Sliding gates open and close smoke ports in a machine's steel wall. Each gate is a 3 mm sheet that stands on its lower edge, 0.2 mm off the wall. This part carries and guides that edge.

Datum: the lower edge of the closed gate (z = 0) and its rear end (x = 0).
- The edge is 296 long and slides 100 forward.
- An air cylinder pushes with 480 N, 33 mm out from the gate's plane, so a sticking gate tries to tip off the wall.
- Ports in the wall begin at z = 15 and must stay clear.
- A floor lies at z = -26.
- The cylinder ends at x = -15; in the tightest place a duct begins at x = 401.
- Slag dust gets in, and there is no lubrication.
- It is fixed for good to the wall, after the wall has been stress-relieved.
- Yearly need: 960.

The gate needs a ledge to stand on and a lip to hold it in. A rebate in one bar gives both. I saw bright flat steel, 30 x 8 mm, to 380 mm and mill a step 3.5 mm deep along one edge. Bright bar is straight enough to slide on.

The 3 mm gate, standing 0.2 mm off the wall, has 0.3 mm left to the lip, so dust does not jam it at once. The lip reaches up to z = 10 and leaves 5 mm to the ports. Below, the bar ends 6 mm above the floor, with 19.5 mm of full thickness for the welds.

The cylinder's offset gives 480 N x 33 mm = 16 N m. Over the 285 mm of edge that is always engaged, this is about 56 N on the 4.5 mm lip. Short stitch welds are enough and keep the bar from bowing.

CAD program (CadQuery, mm):

```python
"""Gate rail.

Drawn from the middle of its length, which lies at x = 201 from the gate's datum.
Here y points down from the gate's lower edge, and z out from the wall.
"""

import cadquery as cq

GUIDE_Y, GUIDE_T, GUIDE_L, REBATE = (-10, 20), 8, 380, (0.5, 3.5)  # from the gate's edge; REBATE: its play and depth

length = GUIDE_L

(y0, y1), (play, depth) = GUIDE_Y, REBATE
strip = (
    cq.Workplane("YZ", origin=(-length / 2, 0, 0))
    .polyline([(play, 0), (y1, 0), (y1, GUIDE_T), (y0, GUIDE_T), (y0, depth), (play, depth)])
    .close()
    .extrude(length)
)

result = strip
```
